To thread a tape, an arm swings through 304° above a fixed plate and pulls a link along; 20,000 are needed a year. Heights are from the plate's top: the arm turns on a 4 mm shoulder 5.7 mm long, is driven by a 17-tooth steel pinion of module 0.8, 33.2 mm away, with teeth from 2 to 5.5 mm, and holds down a link whose top lies at 1.55 mm by a 4 mm pin that stands 53 mm from the pivot and ends at 5.05 mm. The pinion can bring 485 N mm to the arm, and the drive's cover comes down to 6.3 mm.

With 304° of swing, the teeth must run almost all the way round, so gear and arm become one piece: a full 66-tooth wheel with a bar growing out of it. Acetal is moulded in one shot and runs dry on steel pins.

At full torque the teeth carry 485 / 26.4 = 18 N, about 15 MPa at the root over a 3.5 mm face. The bar is as thick as the gear and tapers from about 12.6 mm wide at the teeth to 8.6 mm. Where it leaves the teeth, 9.2 N at the elbow bends it to about 2.5 MPa.

The hub reaches down to the plate and is 5.5 mm high, so the 5.7 mm shoulder leaves it 0.2 mm of play. A shallow recess in the gear's top evens out the section. At the elbow a small boss ends 0.15 mm above the link and keeps it, with the pin that is fixed in it, down on the plate. Both bores are 4.2 mm.

The model, in FreeCAD:

```python
"""Threader arm."""

from math import acos, atan2, cos, degrees, pi, radians, sin, tan

import FreeCAD as App
import Part
from FreeCAD import Vector

THICK = 1.5


def polar(r, angle, z=0):
    return Vector(r * cos(radians(angle)), r * sin(radians(angle)), z)


PIN = 4
MODULE = 0.8
GEAR_TEETH = 66
FACE = 3.5
GEAR_RISE = 2
ARM = 53
LINK_RISE = 0.05
TOP = GEAR_RISE + FACE


def teeth(z, count):
    """Involute spur teeth of 20 degrees, with 0.15 module of backlash in the pair."""
    pitch = MODULE * count / 2
    base, tip, root = pitch * cos(radians(20)), pitch + MODULE, pitch - 1.25 * MODULE

    def involute(r):
        return degrees(tan(acos(base / r)) - acos(base / r))

    def half(r):
        return 90 / count - degrees(0.04 * MODULE / pitch) + involute(pitch) - involute(r)

    edges = []
    for k in range(count):
        a = 360 * k / count
        following = 360 * ((k + 1) % count) / count
        rising = [polar(r, a - half(r), z) for r in (root, pitch, tip)]
        falling = [polar(r, a + half(r), z) for r in (tip, pitch, root)]
        edges += [
            Part.Arc(*rising).toShape(),
            Part.LineSegment(rising[-1], falling[0]).toShape(),
            Part.Arc(*falling).toShape(),
            Part.LineSegment(falling[-1], polar(root, following - half(root), z)).toShape(),
        ]
    return Part.Face(Part.Wire(edges))


def outline(z, inset):
    """Arm outline at height z, with all its sides moved inwards by inset."""
    start, end, fillet = 17, ARM + 4.5, 4
    slope = atan2(7 - 4.3, end - start)
    # Centre of the upper corner's fillet
    cx = end - fillet
    cy = 4.3 - fillet * (1 - sin(slope)) / cos(slope)
    r = fillet - inset
    x = start + inset
    y = cy + (r - sin(slope) * (x - cx)) / cos(slope)
    middle = (pi / 2 - slope) / 2

    corner = Vector(x, y, z)
    side = Vector(cx + r * sin(slope), cy + r * cos(slope), z)
    bend = Vector(cx + r * cos(middle), cy + r * sin(middle), z)
    tip = Vector(cx + r, cy, z)
    low_corner, low_side, low_bend, low_tip = [
        Vector(p.x, -p.y, z) for p in (corner, side, bend, tip)
    ]
    return Part.Wire([
        Part.LineSegment(low_corner, low_side).toShape(),
        Part.Arc(low_side, low_bend, low_tip).toShape(),
        Part.LineSegment(low_tip, tip).toShape(),
        Part.Arc(tip, bend, side).toShape(),
        Part.LineSegment(side, corner).toShape(),
        Part.LineSegment(corner, low_corner).toShape(),
    ])


# A main gear on its hub, which stands on z = 0
recess = Part.makeCone(32 / 2 - 1.2 * tan(radians(5)), 32 / 2, 1.2, Vector(0, 0, TOP - 1.2))
hub = Part.makeCylinder(9 / 2, TOP)
gear = teeth(GEAR_RISE, GEAR_TEETH).extrude(Vector(0, 0, FACE)).cut(recess)

# The arm narrows downwards from the top of the gear
arm = Part.makeLoft(
    [outline(GEAR_RISE, FACE * tan(radians(1))), outline(TOP, 0)], True, True
)
boss_bottom = LINK_RISE + THICK + 0.15
boss = Part.makeCylinder(8 / 2, GEAR_RISE - boss_bottom, Vector(ARM, 0, boss_bottom))
pins = [Part.makeCylinder((PIN + 0.2) / 2, TOP, Vector(x, 0, 0)) for x in (0, ARM)]

result = gear.multiFuse([hub, arm, boss]).cut(pins).removeSplitter()
Part.show(result)
```
